- Diagonal that stops a solar rack from swaying along its ridge. Two cross in each bay, on opposite faces of the posts.
- It runs between two posts 2,300 mm apart and rises 430 mm. Datum: the M10 bolt at its first post.
- Posts are placed on site, so the distance between the two bolts may be up to 30 mm longer or shorter.
- The bolts' serrated flanges are 22.3 mm across and must bed flat.
- One brace in each rack also carries the M8 earth stud, 120 mm from the first bolt.
- Wind along the ridge, estimated at 60 m/s: 0.6 x 60² x 6.57 x 0.206 m = 2.9 kN a frame. It acts 920 mm above the feet: 2.9 x 3 frames / 4 pulling braces x 920 / 430 = 4.7 kN each.
- No part over 4 m.
- Outdoors for 25 years without paint.
- 16,000 a year.

Because two braces cross in each bay, one is always pulled, and only that one has to count. A plain 40 x 40 x 4 mm angle is enough, and it needs no die of its own. It is 6061-T6, sawn to 2,470 mm, drilled in a jig and anodised after drilling.

- **Strength:** beside a hole 260 mm² remains, and 4.7 kN gives 18 MPa on average; the alloy yields at 240. Pushed, the angle would bow at about π² x 69,000 x 18,800 / 2,340² = 2.3 kN, half the load; its partner takes it then.
- **Length setting:** each end has five 11 mm holes, pitched 20 mm at one end and 25 mm at the other. Paired, they change the length by up to 30 mm either way in steps of 5, finer than either pitch.
- **Hole line:** 20 mm from the heel, so the bolt's flange clears the other leg by 4.9 mm.
- **Earth stud:** every brace has its 9 mm hole, so all eight are alike.

The part in build123d (millimetres):

```python
"""Brace. Equal angle with its heel on the x axis and its first bolt at x = 0."""

from math import hypot
from build123d import *

FRAME_PITCH = 2300
HOLE_M8 = 9
HOLE_M10 = 11
BRACE_W, BRACE_T, BRACE_END = 40, 4, 65
BRACE_STEPS, BRACE_SPARE_HOLES = (20, 25), 2  # pitch of five holes at each end: 30 longer or shorter in steps of 5, for posts set off their place
BRACE_RISE = 430
BRACE_SPAN = round(hypot(FRAME_PITCH, BRACE_RISE))
STUD_FROM_POST = 120
HOLES_IN_BRACE = [end + k * step for end, step in zip((0, BRACE_SPAN), BRACE_STEPS) for k in range(-BRACE_SPARE_HOLES, BRACE_SPARE_HOLES + 1)]

with BuildPart() as brace:
    with BuildSketch(Plane.YZ.offset(-BRACE_END)):
        Rectangle(BRACE_W, BRACE_T, align=Align.MIN)
        Rectangle(BRACE_T, BRACE_W, align=Align.MIN)
    extrude(amount=BRACE_SPAN + 2 * BRACE_END)
    with Locations(Plane.XZ), Locations(*((x, BRACE_W / 2) for x in HOLES_IN_BRACE)):
        Hole(HOLE_M10 / 2)
    with Locations(Plane.XZ), Locations((STUD_FROM_POST, BRACE_W / 2)):
        Hole(HOLE_M8 / 2)  # for the earth stud, which goes in the brace nearest the site's electrode

result = brace.part
```
